We lift a 1,000 kg rack with cranks on two cross shafts, and need one lever design for eight places, 1,600 a year. All sizes are from the shaft's axis.
- Shaft: 30 mm, with a row of keyways in line, each for a parallel key 8 x 7 x 20. Opposite each arm, in the middle of the seat, the shaft has a 6 mm conical dimple.
- Space along the shaft for each lever: 20 mm.
- Arm: a pin at 45 mm, with a 16 mm shank for a press fit and its shoulder against the lever's face.
- On each shaft, half of the arms stand 32 degrees to one side of the keyway and half 32 degrees to the other.

Worst load is 5 kN at the pin, from a rack standing off centre. Motion is slow, about 93 degrees to and fro, in dry indoor air.

With the arm 32 degrees from the keyway, the same lever turned over serves the other side, so one part fills all eight places.

The key decides the steel. 5 kN at 45 mm is 225 N m, or 15 kN at the shaft's skin. A round-ended key 20 long bears on 12 mm of length and about 3 mm of height: some 420 MPa. Plain structural steel would yield, so I use 42CrMo4, quenched and tempered. The outline is laser cut from plate, the faces and bores are milled, and the keyway is broached.

The hub's radius is 24 and the nose's 17, joined by tangents. The keyway lies under the arm, where about 18 mm of metal stands outside it; at the back of the hub only 5.7 would remain. There, opposite the arm, a tapped M8 hole takes a cone-pointed set screw that finds the shaft's dimple and fixes the lever endways.

The model, in build123d:

```python
"""Lever. Serves as lift crank, and turned over as tie lever."""

import math
from build123d import *

LEAD = 0.5  # lead-in chamfer of bores and pins
THROW = 45
SHAFT_D = 30
LEVER_T, HUB_R, NOSE_R, KEY_ANGLE = 20, 24, 17, 32
DRIVE_Y = (94, 137)
PIN_D = 20
PIN_SEAT = 16


def polar(r, angle, centre=(0, 0)):
    return centre[0] + r * math.cos(math.radians(angle)), centre[1] + r * math.sin(math.radians(angle))


def turned(points):
    """An outline in radius and height, revolved about Z."""
    return Solid.revolve(Plane.XZ * Face(Wire.make_polygon(points)), 360, Axis.Z)


def slab(x, y, z):
    return Solid.make_box(x[1] - x[0], y[1] - y[0], z[1] - z[0], Plane((x[0], y[0], z[0])))


def rod(d, z0, z1, at=(0, 0)):
    return Solid.make_cylinder(d / 2, z1 - z0, Plane((*at, z0)))


def bore(d, z0, z1, lead=LEAD, top=None):
    """A through bore with a lead-in at both ends; the top one may differ."""
    r, top = d / 2, top or lead
    return turned([(0, z0), (r + lead, z0), (r, z0 + lead), (r, z1 - top), (r + top, z1), (0, z1)])


KEYS = {30: (8, 7, 4, 3.3), 32: (10, 8, 5, 3.3), 19: (6, 6, 3.5, 2.8), 14: (5, 5, 3, 2.3)}  # DIN 6885: width, height, depth in the shaft and in the hub
SET_SCREW = 8
DRIVE_L = DRIVE_Y[1] - DRIVE_Y[0]


def keyed_bore(d, length):
    """A bore with its DIN 6885 keyway toward +X."""
    width, _, _, depth = KEYS[d]
    return bore(d, 0, length).fuse(slab((0, d / 2 + depth), (-width / 2, width / 2), (0, length)))


def lever_outline(hub, throw, angle):
    lean = math.degrees(math.acos((hub - NOSE_R) / throw))
    nose = polar(throw, angle)
    with BuildSketch() as outline:
        with BuildLine():
            a, b = polar(hub, angle + lean), polar(hub, angle - lean)
            c, d = polar(NOSE_R, angle - lean, nose), polar(NOSE_R, angle + lean, nose)
            ThreePointArc(a, polar(hub, angle + 180), b)
            Line(b, c)
            ThreePointArc(c, polar(NOSE_R, angle, nose), d)
            Line(d, a)
        make_face()
    return outline.sketch.face()


LEVERS = {"lever": (HUB_R, LEVER_T, PIN_SEAT, KEY_ANGLE), "drive": (HUB_R + 1, DRIVE_L, PIN_D, -KEY_ANGLE)}


def on_shaft_at(angle, z):
    """A place on the skin of a crank shaft, with Z pointing out."""
    return Plane((*polar(SHAFT_D / 2, angle), z), z_dir=(*polar(1, angle), 0)).location


def set_screw_place(kind):
    """In the hub, opposite the arm."""
    _, length, _, angle = LEVERS[kind]
    return on_shaft_at(angle + 180, length / 2)


kind = "lever"

hub, length, pin, angle = LEVERS[kind]
outline = lever_outline(hub, THROW, angle)
with BuildPart() as part:
    extrude(outline, length, dir=(0, 0, 1))
    add(keyed_bore(SHAFT_D, length), mode=Mode.SUBTRACT)
    with Locations(polar(THROW, angle)):
        add(bore(pin, 0, length), mode=Mode.SUBTRACT)
    with Locations(set_screw_place(kind)):
        add(rod(SET_SCREW, -2, hub), mode=Mode.SUBTRACT)

result = part.part
```
